A 15 kg carrier, 320 mm long, rides on a robot's fork in a cleanroom and stands on four pads, two at each end, which must also centre it lengthwise and keep it from sliding off. Each pad bears 37 N and up to 50 N of push along the fork, and is screwed from above into M4 threads in a 5 mm plate; the strip it stands on is 54 mm wide and ends 28 mm beyond the carrier, and a closed arm passes 19 mm above the plate. The carrier may come down several millimetres off, static charge has to drain through the pad, and rubbing must not shed particles. 400 are used a year.

Acetal slides well and wears little, and a dissipative grade drains the charge. At 400 a year the pads are sawn from bar and milled; a mould would not pay.

The pad is 50 mm wide. Its seat is 20 mm long and only 2 mm thick, to keep the carrier low. Behind it a lip rises to 16 mm, 3 mm under the arm. The lip's face is upright for 6 mm and then slopes back by 8 mm. Set 1 mm from the carrier's end, it catches a carrier that is up to 9 mm off and lets it slide down.

The lip is 22 mm long, 5 mm short of the strip's end. Two M4 countersunk screws, 20 mm apart, go through its flat top, where the carrier never touches them.

The part in FreeCAD (millimetres):

```python
"""Load pad. Four of them make a nest: the carrier slides down the tapers onto the seats, and the lips at y = 0 hold its front and back."""

import FreeCAD as App
import Part
from FreeCAD import Vector

PAD_W = 50
PAD_SEAT = (20, 2)
PAD_LIP = (22, 16)
PAD_TAPER = 8
PAD_PITCH = 20
CLEAR = {2.5: 2.9, 3: 3.4, 4: 4.5, 5: 5.5, 6: 6.6, 8: 9, 10: 11}  # ISO 273, medium
DOWN = Vector(0, 0, -1)
SIDES = (-1, 1)


def countersunk(shape, size, depth, points, way=DOWN):
    """Through holes for ISO 10642 heads."""
    for p in points:
        shape = shape.cut(Part.makeCylinder(CLEAR[size] / 2, depth, p, way))
        shape = shape.cut(Part.makeCone(1.12 * size, size / 2, 0.62 * size, p, way))
    return shape


PAD_HOLES = [Vector(s * PAD_PITCH / 2, (PAD_TAPER + PAD_LIP[0]) / 2, PAD_LIP[1]) for s in SIDES]

profile = [
    (-PAD_SEAT[0], 0),
    (PAD_LIP[0], 0),
    (PAD_LIP[0], PAD_LIP[1]),
    (PAD_TAPER, PAD_LIP[1]),
    (0, PAD_LIP[1] - PAD_TAPER),
    (0, PAD_SEAT[1]),
    (-PAD_SEAT[0], PAD_SEAT[1]),
]
points = [Vector(-PAD_W / 2, y, z) for y, z in profile]
pad = Part.Face(Part.makePolygon(points + points[:1])).extrude(Vector(PAD_W, 0, 0))
pad = countersunk(pad, 4, PAD_LIP[1], PAD_HOLES)

result = pad
Part.show(result)
```
